- Ties the two side plates of a small camera pod to its floor, at the rear.
- Datum: on top of the floor, midway between two M3 screws at y = ±9.5; x forward, z up. Their heads, 5.7 across, come down from above.
- Side plates: upright, inner faces at y = ±15.
- One M2 screw comes through each side plate at x = 1.5, z = 16.3. A 4.6 mm round spacer lies on that line between them.
- A cross plate stands in front, its near face at x = 4.6.
- Load: half of a 30 g pod and camera, and sideways knocks in crashes.
- The pod has to come apart with hex keys.
- 1,000 a year.

Two floor screws and two side screws, at right angles to each other, suggest a single U of sheet metal. It is laser-cut from 1 mm 5052-H32, which bends to a 1 mm inside radius without cracking, then anodised. A moulded corner piece would need a tool for only 1,000 a year.

The U is 30 mm wide outside, so its legs lie flat against both side plates. Each M2 screw clamps side plate and leg against the end of the spacer, so the joint does not rely on the leg's stiffness.

The base strip is 7 mm wide, with 3.2 mm holes for the floor screws. Each leg tapers from that width to a 5 mm eye, which keeps 0.6 mm from the cross plate. The eye's hole is 2.4 mm, a little free on the M2 screw to take up the error of the bends.

CAD program (FreeCAD, mm):

```python
"""Rear bracket."""

import FreeCAD as App
import Part
from FreeCAD import Vector
from math import acos, cos, degrees, radians, sin

M3_CLEAR = 3.2
ARM_TOP = 25
STANDOFF_AT, STANDOFF_D, STANDOFF_L = (22, 9.5), 4.6, 21
PLATE_T = 1.5
POD_W = 30
FLOOR_Z = ARM_TOP + STANDOFF_L
FLOOR_TOP = FLOOR_Z + PLATE_T
BRACKET_T, BRACKET_W, BRACKET_BEND, BRACKET_EYE, BRACKET_HOLE = 1, 7, 1, 5, 2.4
BRACKET_KNEE, BRACKET_FLANGE = BRACKET_T + BRACKET_BEND, 3  # end of the bend, and the least leg beyond it
CROSS_L = POD_W - 2 * BRACKET_T
PIVOT = (16, 64)
TILT_RANGE = (0, 40)
LOCK_RING_D = 16


def beside_lens(tilt, along, side):
    """Where the pod's front spacer lies, which stops the ring round the camera's lens at this tilt; the rear bracket's shape doesn't depend on it."""
    a, off = radians(tilt), side * (LOCK_RING_D + STANDOFF_D) / 2
    return PIVOT[0] + along * cos(a) - off * sin(a), PIVOT[1] + along * sin(a) + off * cos(a)


CROSS_SPACERS = {"front": beside_lens(TILT_RANGE[0], 12.6, -1), "rear": (-20.5, 63.8)}
BRACKET_X = {"front": STANDOFF_AT[0], "rear": -STANDOFF_AT[0]}


def bracket_leg(end):
    """From the bend to the eye: x along the craft from the floor screws, z up from the floor."""
    x, z = CROSS_SPACERS[end]
    eye = Vector(x - BRACKET_X[end], 0, z - FLOOR_TOP)
    heel, toe = (Vector(side * BRACKET_W / 2, 0, BRACKET_KNEE) for side in (-1, 1))
    shoulder = heel + Vector(0, 0, BRACKET_FLANGE)

    def touch(foot, side):
        to_foot = foot - eye
        angle = side * degrees(acos(BRACKET_EYE / 2 / to_foot.Length))
        to_foot.normalize()
        return eye + App.Rotation(Vector(0, -1, 0), angle).multVec(to_foot) * (BRACKET_EYE / 2)

    toe_touch, shoulder_touch = touch(toe, 1), touch(shoulder, -1)
    outline = Part.Wire([
        Part.makeLine(heel, toe),
        Part.makeLine(toe, toe_touch),
        Part.Arc(toe_touch, eye + Vector(0, 0, BRACKET_EYE / 2), shoulder_touch).toShape(),
        Part.makeLine(shoulder_touch, shoulder),
        Part.makeLine(shoulder, heel),
    ])
    leg = Part.Face(outline).extrude(Vector(0, BRACKET_T, 0))
    return leg.cut(Part.makeCylinder(BRACKET_HOLE / 2, BRACKET_T, eye, Vector(0, 1, 0)))


def bend(side, radius):
    """Quarter circle from the floor up to the leg on one side."""
    y = side * (POD_W / 2 - BRACKET_KNEE)
    x, z = -BRACKET_W / 2, BRACKET_KNEE
    return Part.Arc(
        Vector(x, y, z - radius),
        Vector(x, y + side * radius * sin(radians(45)), z - radius * cos(radians(45))),
        Vector(x, y + side * radius, z),
    ).toShape()


end = "rear"

# floor strip with a bend at each end
x, flat = -BRACKET_W / 2, POD_W / 2 - BRACKET_KNEE
profile = Part.Wire([
    Part.makeLine(Vector(x, -flat, 0), Vector(x, flat, 0)),
    bend(1, BRACKET_KNEE),
    Part.makeLine(Vector(x, POD_W / 2, BRACKET_KNEE), Vector(x, CROSS_L / 2, BRACKET_KNEE)),
    bend(1, BRACKET_BEND),
    Part.makeLine(Vector(x, flat, BRACKET_T), Vector(x, -flat, BRACKET_T)),
    bend(-1, BRACKET_BEND),
    Part.makeLine(Vector(x, -CROSS_L / 2, BRACKET_KNEE), Vector(x, -POD_W / 2, BRACKET_KNEE)),
    bend(-1, BRACKET_KNEE),
])
bracket = Part.Face(profile).extrude(Vector(BRACKET_W, 0, 0))

leg = bracket_leg(end)
bracket = bracket.multiFuse([
    leg.translated(Vector(0, -POD_W / 2, 0)),
    leg.translated(Vector(0, CROSS_L / 2, 0)),
]).removeSplitter()

for side in (-1, 1):
    bracket = bracket.cut(Part.makeCylinder(M3_CLEAR / 2, BRACKET_T + 2, Vector(0, side * STANDOFF_AT[1], -1)))

result = bracket
Part.show(result)
```
